This part joins the two steering cranks of a small off-road truck and passes their movement on to both tie rods.

Datum: the middle of its upper face; x is across the truck.
- Cranks: a 3 mm screw pin comes down at x = 15 mm on each side into the crank's boss. The plain part of the pin suits a link 3 mm thick there. The crank must turn freely.
- Tie rods: a ball 7 mm high stands on the upper face at x = 26 mm on each side, held from above by an M3 x 14 screw.
- The cranks' arms, 6 mm wide, swing 35 degrees each way just below the link.
- Load: 25 N along x at the middle of a ball, either way.
- Play here is felt as vague steering.
- One per truck, 50,000 a year.

Stretch and play both spoil the steering, so I choose PA6 with 30% glass, moulded flat. The body is a plain bar with round ends, 8 mm wide and 3 mm thick, as the pins ask. Holes of 3.15 mm let it turn on them.

The M3 x 14 screws pass through 7 mm of ball, and 7 mm remains to hold in plastic. The bar has only 3 mm, so a 7 mm boss hangs 4.5 mm below each ball and makes the thread's length 7.5 mm. At full lock the nearest crank arm still passes it by about 2.5 mm.

The ball's middle is 5 mm above the bar's middle, so 25 N bends the bar with 125 N mm. At the pin hole, where 4.85 mm of width is left, that and the pull make about 19 MPa. The top is flat and all bosses point down, so the mould parts at the top face.

CAD program (OpenSCAD, mm):

```openscad
// Drag link.

$fn = 96;

DRAFT = 0.6;
PLATE = 3;
PILOT = 2.55;
PIN_HOLE = 3.15;
BOSS = 7;
BOSS_HEIGHT = 4.5;
CRANK_AT = [15, 47];
RACK_X = 26;
WIDTH = 8;
eps = 0.01;

// Round post hanging down from z = 0, narrowing with the draft
module drafted_post(d, h) {
    translate([0, 0, -h])
        cylinder(h = h, r1 = d / 2 - h * tan(DRAFT), r2 = d / 2);
}

module link_body() {
    hull()
        for (x = [-RACK_X, RACK_X])
            translate([x, 0, 0])
                drafted_post(WIDTH, PLATE);

    for (x = [-RACK_X, RACK_X])
        translate([x, 0, -PLATE])
            drafted_post(BOSS, BOSS_HEIGHT);
}

module through_hole(d) {
    translate([0, 0, -PLATE - BOSS_HEIGHT - eps])
        cylinder(h = PLATE + BOSS_HEIGHT + 2 * eps, d = d);
}

difference() {
    link_body();

    for (x = [-RACK_X, RACK_X])
        translate([x, 0, 0])
            through_hole(PILOT);

    for (x = [-CRANK_AT[0], CRANK_AT[0]])
        translate([x, 0, 0])
            through_hole(PIN_HOLE);
}
```
